- Roof and end walls of a field robot's battery box. 25 a year; rain and fertiliser.
- Datum: axis of the lower frame tube at mid-box; x along it, y outboard, z up.
- Lower shell: joins at z −135, end walls' inner faces at x ±255. Door frames close both sides at y ±114.
- Two hangers sit on the roof at z 94, each with M8 screws at y ±28.5, at x ±220. They carry 25 kg, threefold on bumps: 750 N.
- The tube, 40 mm, passes both ends in grommets for a 48 mm hole.
- M25 sockets: y −70 (+x end) and +70 (−x end), z 45; also y −77, z −15 at both ends.
- M16 sockets: y +70 (+x end) and −70 (−x end), z 40.
- 22 mm fittings: stop button on the roof at x −140, y −76; charge socket in the +x end at y 0, z 56.

Roof and both ends are one folded strip, so no seam lies on top where rain stands. The strip is 228 mm deep, with 510 mm between the end walls, and stays open below and at both sides for the lower shell and the door frames.

I use 2 mm 5052-H32: it folds at a 2 mm inside radius and welds well. The hangers pull 35 mm inside the end walls, 375 N at each end, so the roof bends by 13.1 N m. At its weakest line, through the button's hole, that is 13,100 / (205.7 × 2² / 6) = 96 MPa, even without help from the door frames.

All holes are laser-cut flat, before folding: 48 for the tube's grommets, 25.3 and 16.3 for the sockets, 22.3 for button and charge socket, 9 for the hanger screws. The charge socket's hole also has a notch 3.2 mm wide. The half is powder-coated after the box is welded, so the seams are covered too.

CAD program (build123d, mm):

```python
"""Second box upper half."""

from build123d import *

SHEET, BEND_R = 2, 2  # all folded covers
CLEAR = {3: 3.4, 4: 4.5, 5: 5.5, 6: 6.6, 8: 9, 10: 11}  # ISO 273 medium
GLAND_HOLE = {12: 12.3, 16: 16.3, 20: 20.3, 25: 25.3}  # for EN 62444 glands and for sockets with their threads
CLAMP_SCREW_X = 28.5
HANGER_X = 220
BOX_X, BOX_FOOT_X, BOX_Y = 255, 202, 114  # inside the shell; half its depth
BOX_TOP, BOX_KINK, BOX_FLOOR = 92, -135, -310
BOX_INSIDE = [(BOX_FOOT_X, BOX_FLOOR), (BOX_X, BOX_KINK), (BOX_X, BOX_TOP), (-BOX_X, BOX_TOP), (-BOX_X, BOX_KINK), (-BOX_FOOT_X, BOX_FLOOR)]
GROMMET_HOLE, STOP_HOLE = 48, 22.3  # 22 mm button to IEC 60947-5-1
STOP_AT = [(-140, -76), (-140, 76)]  # second box, main box: face up on the roof beside the tube, where a palm strikes it (ISO 13850)
SWITCH_AT, SWITCH_NOTCH = (0, 56), (3.2, 13)  # a second 22 mm hole: the main box's key switch, the other's charge socket
POWER_AT, BUS_AT, LINK_AT = (-70, 45), (70, 40), (-77, -15)  # sockets: y and z in the +x wall
POWER_SOCKET, BUS_SOCKET = (25, 32, 4, 20, 20, 10), (16, 20, 4, 15, 12, 9)  # the second is M12 to IEC 61076-2-101


def at(point, way=(0, 0, 1), x_dir=None):
    """A place whose z points along way."""
    return Plane(origin=point, z_dir=way, x_dir=x_dir).location


def shifted(points, by, closed=True):
    """The corners of a polyline whose sides are moved to their right."""
    corners, out = [Vector(p) for p in points], []
    for k, corner in enumerate(corners):
        before = corner - corners[k - 1] if closed or k else corners[1] - corner
        after = corners[(k + 1) % len(corners)] - corner if closed or k < len(corners) - 1 else before
        a, b = (v.normalized().cross(Vector(0, 0, 1)) for v in (before, after))
        moved = corner + (a + b) * (by / (1 + a.dot(b)))
        out.append((moved.X, moved.Y))
    return out


def rounded(points, radii=0):
    """A face from corner points, with one radius or a radius for each corner."""
    radii = list(radii) if isinstance(radii, (list, tuple)) else [radii] * len(points)
    area = sum(a[0] * b[1] - b[0] * a[1] for a, b in zip(points, [*points[1:], points[0]]))
    with BuildSketch() as face:
        Polygon(*(points if area > 0 else points[::-1]), align=None)
        for point, radius in zip(points, radii):
            if radius:
                fillet(face.vertices().sort_by_distance(point)[0], radius)
    return face.sketch


def bent_section(points, t=SHEET):
    """The section of a folded strip whose metal lies to the right of points."""
    left = [(Vector(b) - Vector(a)).cross(Vector(c) - Vector(b)).Z > 0 for a, b, c in zip(points, points[1:], points[2:])]
    near = [0, *[BEND_R + (0 if turn else t) for turn in left], 0]
    far = [0, *[BEND_R + (t if turn else 0) for turn in left], 0]
    return rounded([*points, *shifted(points, t, closed=False)[::-1]], near + far[::-1])


def wall_port(end, y, z):
    """The place of a fitting on the outside of an end wall."""
    return at((end * (BOX_X + SHEET), y, z), (end, 0, 0), (0, 0, 1))


TUBE_PORTS = [wall_port(end, 0, 0) for end in (-1, 1)]
POWER_PORTS = [wall_port(end, end * POWER_AT[0], POWER_AT[1]) for end in (-1, 1)]
BUS_PORTS = [wall_port(end, end * BUS_AT[0], BUS_AT[1]) for end in (-1, 1)]
LINK_PORTS = [wall_port(end, *LINK_AT) for end in (-1, 1)]
STOP_PORTS, SWITCH_PORT = [Pos(x, y, BOX_TOP + SHEET) * Rot(0, 0, 90) for x, y in STOP_AT], wall_port(1, *SWITCH_AT)
HANGER_SCREWS = [(x, y) for x in (-HANGER_X, HANGER_X) for y in (-CLAMP_SCREW_X, CLAMP_SCREW_X)]
stop_port = STOP_PORTS[0]
top_ports = []

holes = [(TUBE_PORTS, GROMMET_HOLE), (POWER_PORTS + LINK_PORTS, GLAND_HOLE[POWER_SOCKET[0]]), (BUS_PORTS + top_ports, GLAND_HOLE[BUS_SOCKET[0]]),
         ([stop_port, SWITCH_PORT], STOP_HOLE), ([Pos(x, y, BOX_TOP + SHEET) for x, y in HANGER_SCREWS], CLEAR[8])]
with BuildPart() as part:
    extrude(Plane.XZ * bent_section(BOX_INSIDE[1:5]), amount=BOX_Y, both=True)
    for places, d in holes:
        with Locations(*places):
            Hole(d / 2, depth=2 * SHEET)
    with Locations(SWITCH_PORT):
        Box(*SWITCH_NOTCH, 2 * SHEET, align=(Align.CENTER, Align.MIN, Align.MAX), mode=Mode.SUBTRACT)

result = part.part
```
